- Carries oil from a lock valve to the front port of a hydraulic ram. With the valve shut, this line holds up part of a sculpture's arm, so it must not burst or chafe through.
- Datum: the mouth of the first fitting, which faces along the ram.
- The second fitting's mouth faces it, 165 mm further along and 13 mm further from the ram.
- Both are cutting-ring fittings for 8 mm pipe (ISO 8434-1 L). The pipe goes 12 mm into each, and each nut is 14 mm long and must slide back.
- Both fittings are of zinc-plated steel. The second is a banjo: it is pushed onto the pipe once the pipe is in the first fitting, and then bolted to its port.
- The ram's barrel lies 12 mm below the axis of the first mouth.
- The two ports may be a little out of place after welding.
- Pressure 85 bar; flow 3.5 L/min.
- One is needed a year.

A hose would fit these two fittings more easily, but it ages and can burst, and here it would drop the arm. So this is a rigid pipe, 8 mm outside with a 1 mm wall. It is seamless cold-drawn hydraulic tube in steel E235 (EN 10305-4), zinc-plated outside like the fittings.

The ordinary steel cutting rings of these fittings are made for such pipe. They don't bite reliably into stainless steel such as 304, and a pipe that slips out drops the arm just as a burst hose would. The rings are pre-set on the pipe in a hardened cone.

At 85 bar the hoop stress is 8.5 × 6 / 2 = 26 MPa. At 3.5 L/min the oil runs at about 2 m/s in the 6 mm bore.

The 13 mm step is made by two bends of 20°, one back against the other, with 30 mm of straight between. This gentle set can be opened or closed a little to suit the ports as welded. The bend radius is 24 mm, three times the pipe's diameter.

The last straight is 30 mm: 12 mm sits in the fitting, and 18 mm outside lets the nut slide back. The first is 115 mm and runs 8 mm clear of the barrel.

CAD program (CadQuery, mm):

```python
"""Twist pipe."""

import math
import cadquery as cq

EDGE = 0.5
BORE, OD, PISTON, STROKE = 32, 40, 22, 177  # the twist ram; its piston's length is without the tail
VALVE_PORT = 5
BLOCK_RECESS = 2
WELD_LAND = 5
BLOCK_TOP = 21
FRONT_PORT_DOWN = 9
PIPE_D, PIPE_WALL, PIPE_R, PIPE_SET, PIPE_STRAIGHT = 8, 1, 24, 20, 30  # from a ram's valve block to its front port: radius and angle of its two bends
PIPE_NUT_L = 14
PIPE_IN = 12
BANJO_H = 18
BANJO_REACH = 28
HEXAGON_H = 6  # of the fitting
PORT_BOSS_H = 16

# The end block's weld may shrink the barrel this far: the fillet and twice the wall. The bore is relieved there, and only the piston's tail goes in.
WELD_ZONE = BLOCK_RECESS + WELD_LAND + OD - BORE
PISTON_LENGTH = WELD_ZONE + PISTON
PORT_OUT = VALVE_PORT / 2 + EDGE  # the front port lies this far past the oil space, over the gland's nose
COUPLING_L = HEXAGON_H + 2 + PIPE_NUT_L


def make_twist_pipe():
    """In zinc-plated steel E235: the fittings' steel cutting rings don't grip stainless pipe reliably.

    Starts at the pipe's end, 12 mm inside the first fitting's mouth, with Z along the ram and Y away from it. The second fitting stands higher; the set between the first and last straights takes up what the two ports differ by."""
    rise = PORT_BOSS_H + BANJO_H / 2 - BLOCK_TOP + FRONT_PORT_DOWN
    length = PISTON_LENGTH + STROKE + PORT_OUT - BLOCK_RECESS - COUPLING_L - BANJO_REACH + 2 * PIPE_IN
    angle = math.radians(PIPE_SET)
    bend = (PIPE_R * (1 - math.cos(angle)), PIPE_R * math.sin(angle))
    slant = (rise - 2 * bend[0]) / math.sin(angle)
    first = length - 2 * bend[1] - slant * math.cos(angle) - PIPE_STRAIGHT
    path = (
        cq.Workplane("YZ")
        .lineTo(0, first)
        .tangentArcPoint(bend)
        .line(slant * math.sin(angle), slant * math.cos(angle))
        .tangentArcPoint(bend)
        .line(0, PIPE_STRAIGHT)
    )
    return (
        cq.Workplane("XY")
        .circle(PIPE_D / 2)
        .circle(PIPE_D / 2 - PIPE_WALL)
        .sweep(path)
    )


result = make_twist_pipe()
```
